In each of a contactor's four poles, a sprung bridge closes onto two fixed contacts. Each of these carries a silver-alloy tip at one end and a screw terminal at the other.
- Distances are from the pole's middle, outward along a flat moulded deck that ends at 36 mm.
- Tip: 7 mm in diameter, brazed on at 13 mm.
- Deck: a pilot hole for a 2.9 mm tapping screw at 21.5 mm, an M4 insert at 31.5 mm.
- Ribs on the deck, 10.2 mm apart, from 13 to 23.5 mm.
- Under the M4 screw: ring terminals 8 mm across or, on three of the eight, a copper link 10 mm wide.
- Current: 15 A for years, 66 A while a motor starts.
- Bridge: closes many times a day, and then presses on each tip with about 3 N.
- Tightening the terminal mustn't turn the contact.
- It runs warm, near arcs; its terminal face must keep conducting.
- 24,000 a year.

Everything lies in one plane, so a flat strap does it: 26.5 mm long, 10 wide, 2 thick. It begins at 9.5 mm, level with the tip's edge, and ends with the deck at 36.

The narrowest place that the current crosses is beside the tapping screw's 3.2 mm hole: (10 - 3.2) x 2 = 13.6 mm². That makes 15 / 13.6 = 1.1 A/mm² for years and 4.9 during a start, little for copper. ETP is the plain, highly conductive grade; the deck bears the strap along its length, so a stronger alloy would gain nothing.

The strap has 0.1 mm of play to each rib. Ribs and tapping screw together keep it from turning when the M4 screw is tightened through its 4.5 mm hole. The tapping screw also holds the tip's end down when a wire is being changed.

At 24,000 a year it is stamped, with both holes, in one die. A coat of 3 µm of silver keeps the terminal face conducting, where bare warm copper would oxidise.

CAD program (build123d, mm):

```python
"""Fixed contact."""

from math import radians, tan
from build123d import *

M3_CLOSE = 3.2
M4_CLEAR = 4.5
STRAP_T = 2
STRAP_W = 10
CONTACT_Y = (9.5, 36)
CONTACT_SCREW_Y = 21.5
TERMINAL_Y = 31.5


def mid(size, centre=0):
    """The span of that size about a centre."""
    return centre - size / 2, centre + size / 2


def rect(u, v, r=0):
    with BuildSketch() as sketch:
        with Locations((sum(u) / 2, sum(v) / 2)):
            Rectangle(u[1] - u[0], v[1] - v[0])
        if r:
            fillet(sketch.vertices(), r)
    return sketch.sketch


def lay(solid, span, axis, mode):
    """Adds a feature that was grown from z = 0 to the piece in hand, from span[0] toward span[1] along the axis."""
    plane, sense = {"X": (Plane.YZ, 1), "Y": (Plane.XZ, -1), "Z": (Plane.XY, 1)}[axis]
    if (span[1] - span[0]) * sense < 0:
        solid = solid.mirror(Plane.XY)
    add(plane.offset(sense * span[0]).location * solid, mode=mode)


def pad(sketch, span, axis="Z", draft=0, mode=Mode.ADD):
    """Extrudes a sketch over a span; with draft it narrows from the span's start."""
    with BuildPart() as feature:
        extrude(sketch, abs(span[1] - span[0]), dir=(0, 0, 1))
    walls = feature.faces().filter_by(Plane.XY, reverse=True)
    lay(feature.solid().draft(walls, Plane.XY, draft) if draft else feature.part, span, axis, mode)


def boss(points, d, span, axis="Z", draft=0, mode=Mode.ADD):
    length = abs(span[1] - span[0])
    with BuildPart() as feature:
        with Locations(*[(u, v, length / 2) for u, v in points]):
            if draft:
                Cone(d / 2, d / 2 - length * tan(radians(draft)), length)
            else:
                Cylinder(d / 2, length)
    lay(feature.part, span, axis, mode)


def bore(points, d, span, axis="Z", draft=0):
    boss(points, d, span, axis, draft, Mode.SUBTRACT)


width = STRAP_W
span = CONTACT_Y
holes = [(CONTACT_SCREW_Y, M3_CLOSE), (TERMINAL_Y, M4_CLEAR)]

with BuildPart() as strap:
    pad(rect(mid(width), span, 1), (0, STRAP_T))
    for y, d in holes:
        bore([(0, y)], d, (0, STRAP_T))

result = strap.part
```
